- Shows an installer the T568A and T568B wire colours for six ports, right beside the terminals of a patch panel.
- Goes on the flat ABS back of the panel's rear carrier; datum is the middle of that back, x along the terminal rows.
- Terminal windows begin at y ±9.75.
- Screw wells begin at x ±46.7, and tie anchors at x ±47.
- Six cables are laid over it and dragged across it during wiring.
- Indoors, dry, -10 to +60 °C.
- Two on each panel, 100,000 a year.

The free field is 93.4 x 19.5 mm. A label of 90 x 17 mm nearly fills it, which gives the print the most room, and leaves 1.7 mm at each end and 1.25 at each side for placing it by hand.

Cables rub over the face, and paper would scuff and tear. White polyester film, 0.2 mm thick with adhesive on its back, is tougher and lies almost flush, so cables don't catch its edge.

It is printed on the web and cut with a steel-rule die, a cheap tool that is enough for a plain outline. The corners have a 1.5 mm radius, because a sharp corner is the first place to lift when a cable is pulled across it.

CAD program (CadQuery, mm):

```python
"""Wiring label."""

import cadquery as cq

LABEL_L, LABEL_H, LABEL_T, LABEL_R = 90, 17, 0.2, 1.5

# Self-adhesive, for the T568A and T568B colour codes
label = (
    cq.Workplane("XY")
    .rect(LABEL_L, LABEL_H)
    .extrude(LABEL_T)
    .edges("|Z")
    .fillet(LABEL_R)
)

result = label
```
